A filter board in a motor drive takes its mains voltage from copper bars that run beneath it. Six small connectors link board and bars.

Measured from the thread in the bar:

- Each bar is 15 mm wide and has an M3 thread in its face. The screw's washer is 7 mm across.
- The board's underside lies 30 mm above the bar. The board is 1.6 mm thick.
- Two plated 2 mm holes in the board stand 6 mm either side of the screw's axis, across the bar. A 7.5 mm hole between them lets screw and driver through.
- The board's laminate must not be clamped in the live joint.
- Neighbouring bars lie at a pitch of 25 mm and are other phases; 5.5 mm of air is needed between them.
- Along the bar, a plastic case begins 9 mm from the screw.
- The current is 2 A for a moment while the drive charges.
- 24,000 a year are needed.

Laminate creeps under a screw, and the live joint would then loosen. The connector therefore has a metal foot for the screw and pins for solder, with nothing but metal under the screw head.

It is a U of 0.8 mm brass. At 24,000 a year a press tool pays: the strip is pierced, blanked and formed in one run, then tinned for soldering. Brass conducts less heat than copper, so a pin comes up to soldering heat sooner.

The legs are 8 mm wide and end in shoulders 30 mm above the bar, which set the board's height. From each shoulder a pin 1.5 mm wide rises 3.2 mm, and so stands 1.6 mm out of the board. Its diagonal is 1.7 mm, in a hole of 2. At 1.5 x 0.8 = 1.2 mm², 2 A is 1.7 A/mm².

The foot has a 3.4 mm hole and 9.6 mm of flat between the bends, enough for the 7 mm washer. Outside, the U is 12.8 mm wide, leaving 11 mm to the next bar.

The part in OpenSCAD (millimetres):

```openscad
// Filter stirrup. It hangs by two pins from the filter board, and is screwed to a mains bar through a hole between them.

$fn = 96;
eps = 0.01;

CLEAR_M3 = 3.4;  // clearance hole
BAR_T = 3;
PLATE_Z = 163;
PLATE_T = 2;
PLATE_TOP = PLATE_Z + PLATE_T;
TERMINAL_FLOOR = 12;
LUG_TONGUE = 10;
LUG_Z = PLATE_TOP + TERMINAL_FLOOR;
BAR_Z = LUG_Z + LUG_TONGUE;
BAR_TOP = BAR_Z + BAR_T;
FILTER_Z = 220;

// soldered stirrups keep the laminate out of the live bolted joints
STIRRUP_W = 8;
STIRRUP_T = 0.8;
STIRRUP_SPAN = 12;
STIRRUP_PIN = [1.5, 3.2];  // width, length

half = (STIRRUP_SPAN + STIRRUP_T) / 2;
shoulder = FILTER_Z - BAR_TOP;
edge = STIRRUP_W / 2;
pin = STIRRUP_PIN[0] / 2;
tip = shoulder + STIRRUP_PIN[1];

// Rounded outside of the bent sheet, x and z; it runs on above the tips.
module bend_outside() {
    radius = 2 * STIRRUP_T;
    offset(r = radius) offset(delta = -radius)
        translate([-half, 0]) square([2 * half, tip + STIRRUP_W]);
}

// Section of bent sheet; the side outline cuts it open at the tips.
module bent() {
    difference() {
        bend_outside();
        offset(delta = -STIRRUP_T) bend_outside();
    }
}

// Side outline, y and z: a leg with its shoulders and pin, all corners rounded.
module outline() {
    radius = STIRRUP_T / 8;
    offset(r = radius) offset(r = -2 * radius) offset(delta = radius)
        polygon([
            [edge, -1], [edge, shoulder], [pin, shoulder], [pin, tip],
            [-pin, tip], [-pin, shoulder], [-edge, shoulder], [-edge, -1]
        ]);
}

module stirrup() {
    difference() {
        intersection() {
            rotate([90, 0, 0])
                linear_extrude(STIRRUP_W + 2 * eps, center = true) bent();
            rotate([90, 0, 90])
                linear_extrude(2 * half + 2, center = true) outline();
        }
        translate([0, 0, -1]) cylinder(d = CLEAR_M3, h = STIRRUP_T + 2);
    }
}

stirrup();
```
